The fire drum of a camping stove holds burning twigs and hangs in a ring, from which it lifts out by hand. Zero height is the seat on that ring.

- The ring's opening is 101.5 mm across. Its seat is flat out to 107.8 mm and then slopes up. A lid lies 1.7 mm above the seat.
- The drum has to close the ring's opening, hot or cold, at up to 600 °C.
- Capacity: at least 0.35 litre. Overall height: at most 55.5 mm, so that the packed stove closes.
- A loose grate, 94 mm across and 0.8 mm thick, lies in the bottom. Its holes fall within an 86 mm circle and should stay open.
- Warm air from outside the drum must enter near the top, above the fuel, through at least 900 mm².
- Ash is knocked out by hand.
- Quantity: 30,000 a year.

At 600 °C plating or solder would not last, so the drum is bare stainless steel 304, 0.5 mm thick. It is 98 mm across and 55 mm high, and holds about 0.40 litre.

The top edge turns out into a 106 mm flange. Hot, it grows about 1.1 mm to 107.1 mm and still lies on the 107.8 mm flat. The bottom edge turns in to an 89 mm opening. The grate has 1.5 mm of play each way in the 97 mm bore, and even pushed fully aside its holes just clear this lip.

Twenty-four square ports of 6.5 mm give about 990 mm². Their upper edges stop 2.55 mm short of the flange's bend, so that forming doesn't pull them out of shape.

The ports are pierced in flat strip, which is deburred, rolled, butt welded and polished. Dies then turn the flange out and the lip in. Both change the edge's diameter by less than 10%, which the sheet can take.

Left as sheared and pierced, the flange, the lip and the ports end in square 0.5 mm edges, which can cut the hand that lifts the drum or knocks out its ash. So the strip is deburred on both faces, along its two long edges and round the ports, with about 0.1 mm taken off each corner, before it is rolled. Its ends stay square for the butt weld, and the polishing breaks the corners where the seam meets the flange's and the lip's edges. The model leaves out these small bevels.

The model, in FreeCAD:

```python
"""Burn chamber. Zero height here is the underside of the lip; the seat on the ring is at 54.5."""

import FreeCAD as App
import Part
from FreeCAD import Vector

CHAMBER_T = 0.5
CHAMBER_D, FLANGE_D, FLANGE_R = 98, 106, 1.2
CHAMBER_H, LIP_D, LIP_R = 55, 89, 1.5  # the grate lies loose on the lip
PORTS, PORT, PORT_R, PORT_DROP = 24, 6.5, 1, 7.5

wall_r = CHAMBER_D / 2
flange_z = CHAMBER_H - CHAMBER_T


def line(start, end):
    return Part.LineSegment(start, end).toShape()


def quarter(start, end, centre):
    middle = (start + end) * 0.5 - centre
    middle.normalize()
    return Part.Arc(start, centre + middle * (start - centre).Length, end).toShape()


lip_centre = Vector(wall_r - LIP_R, 0, LIP_R)
flange_centre = Vector(wall_r + FLANGE_R, 0, flange_z - FLANGE_R)

p = [
    Vector(LIP_D / 2, 0, 0),
    Vector(wall_r - LIP_R, 0, 0),
    Vector(wall_r, 0, LIP_R),
    Vector(wall_r, 0, flange_z - FLANGE_R),
    Vector(wall_r + FLANGE_R, 0, flange_z),
    Vector(FLANGE_D / 2, 0, flange_z),
    Vector(FLANGE_D / 2, 0, CHAMBER_H),
    Vector(wall_r + FLANGE_R, 0, CHAMBER_H),
    Vector(wall_r - CHAMBER_T, 0, flange_z - FLANGE_R),
    Vector(wall_r - CHAMBER_T, 0, LIP_R),
    Vector(wall_r - LIP_R, 0, CHAMBER_T),
    Vector(LIP_D / 2, 0, CHAMBER_T),
]
profile = Part.Wire([
    line(p[0], p[1]),
    quarter(p[1], p[2], lip_centre),
    line(p[2], p[3]),
    quarter(p[3], p[4], flange_centre),
    line(p[4], p[5]),
    line(p[5], p[6]),
    line(p[6], p[7]),
    quarter(p[7], p[8], flange_centre),
    line(p[8], p[9]),
    quarter(p[9], p[10], lip_centre),
    line(p[10], p[11]),
    line(p[11], p[0]),
])
chamber = Part.Face(profile).revolve(Vector(0, 0, 0), Vector(0, 0, 1), 360)

# The room of one square air hole
port = Part.makeBox(
    PORT / 2, PORT, PORT,
    Vector(wall_r - PORT / 4, -PORT / 2, CHAMBER_H - PORT_DROP - PORT / 2),
)
port = port.makeFillet(
    PORT_R, [e for e in port.Edges if abs(e.tangentAt(e.FirstParameter).x) > 0.5]
)
ports = [
    port.rotated(Vector(0, 0, 0), Vector(0, 0, 1), i * 360 / PORTS) for i in range(PORTS)
]

# Not drawn: the strip is deburred, with about 0.1 mm off each corner of its long edges and ports
result = chamber.cut(ports)
Part.show(result)
```
